Under the plate that carries a robot's arm, a band must close the front of the cabinet and still let warm air out. Zero is the front posts' axis on the centreline, at the plate's underside, with x rearward: a solid block ends in a flat face at x = −77 with M5 threads at y = ±22, z = −30, and the posts' outer faces are at y = ±206 with M5 screws at x = 0, z = −20. Side panels lie over those faces from x = −32 back, leaving a 2 mm gap. The plate's front corners are cut from x = −29, y = ±206 to x = −75, y = ±128, and the nose panel's top edge is at z = −57. The band is in full view indoors; 50 a year.

One strip of 2 mm aluminium sheet fills the gap under the side panels exactly, so the same screws clamp panel and band to the posts. It is cut by laser, bent four times, brushed and powder coated white.

The front lies flat against the block. The cheeks follow the plate's cut corners, and the ends turn back along the posts to 16 mm behind the screws. All four bends have a 5 mm outer radius. The side holes are 6 mm for M5 and take up bending error.

The band is 41 mm high. It ends 3 mm below the plate and 13 mm above the nose panel, so its painted edges touch neither. Each cheek has a notch 74 mm long and 7 mm deep in its top edge as an air outlet under the plate's shadow. Two 12 mm holes stand in the front at y = ±100.

The part in CadQuery (millimetres):

```python
"""Brow. It is drawn where it stands on the robot: the brief's zero lies at x = -190, y = 0, z = 920, and the axes run the same way."""

import math
import cadquery as cq

BASE_TOP = 383
HALF = 210
PLATE_T = 6
PANEL_T = 2
PROFILE = 40
FRAME_LOW = BASE_TOP + PLATE_T
FRAME_TOP = 920
POST_X = (-190, 215)
RAIL_Z = (FRAME_LOW + PROFILE / 2, FRAME_TOP - PROFILE / 2)
PANEL_X = (-222, 231)
BROW_X, BROW_Y, BROW_Z, BROW_SLOT = -267, 128, (876, 917), (74, 7)
SUPPORT_Y = 22
CLEAR = {2.5: 2.9, 3: 3.4, 4: 4.5, 5: 5.5, 6: 6.6, 8: 9, 10: 11}


def both_sides(half):
    """An outline from its half on the side of +v."""
    return half + [(u, -v) for u, v in half[::-1]]


def block(half, radius):
    """A full block over the height of the brow, with its four bends rounded."""
    return (
        cq.Workplane("XY", origin=(0, 0, BROW_Z[0]))
        .polyline(both_sides(half))
        .close()
        .extrude(BROW_Z[1] - BROW_Z[0])
        .edges("|Z and (not >X)")
        .fillet(radius)
    )


BROW_SCREW_Z = 890
FLANGE_END = POST_X[0] + 16
FLANGE_Y = HALF - PANEL_T

# the inner corners lie on the bisectors of the bends
front_bend = math.atan2(PANEL_X[0] - BROW_X, FLANGE_Y - BROW_Y)
side_bend = math.pi / 2 - front_bend
inner_x = PANEL_X[0] + PANEL_T * math.tan(side_bend / 2)
inner_y = BROW_Y - PANEL_T * math.tan(front_bend / 2)

outer = block([(FLANGE_END, FLANGE_Y), (PANEL_X[0], FLANGE_Y), (BROW_X, BROW_Y)], 5)
inner = block(
    [(FLANGE_END, FLANGE_Y - PANEL_T), (inner_x, FLANGE_Y - PANEL_T), (BROW_X + PANEL_T, inner_y)],
    5 - PANEL_T,
)
part = outer.cut(inner)

part = part.cut(
    cq.Workplane("XZ", origin=(POST_X[0], 0, RAIL_Z[1])).circle(6 / 2).extrude(HALF, both=True)
)

front_plane = cq.Workplane("YZ", origin=(BROW_X, 0, 0))
part = part.cut(
    front_plane.pushPoints([(s * SUPPORT_Y, BROW_SCREW_Z) for s in (-1, 1)])
    .circle(CLEAR[5] / 2)
    .extrude(5)
)
part = part.cut(
    front_plane.pushPoints([(s * 100, 896) for s in (-1, 1)]).circle(12 / 2).extrude(5)
)

for s in (-1, 1):  # an air slot along the top of each cheek
    front = cq.Vector(BROW_X, s * BROW_Y, BROW_Z[1])
    back = cq.Vector(PANEL_X[0], s * FLANGE_Y, BROW_Z[1])
    cheek = cq.Plane(origin=(front + back) * 0.5, xDir=back - front, normal=(0, 0, 1))
    part = part.cut(cq.Workplane(cheek).box(BROW_SLOT[0], 4 * PANEL_T, 2 * BROW_SLOT[1]))

result = part
```
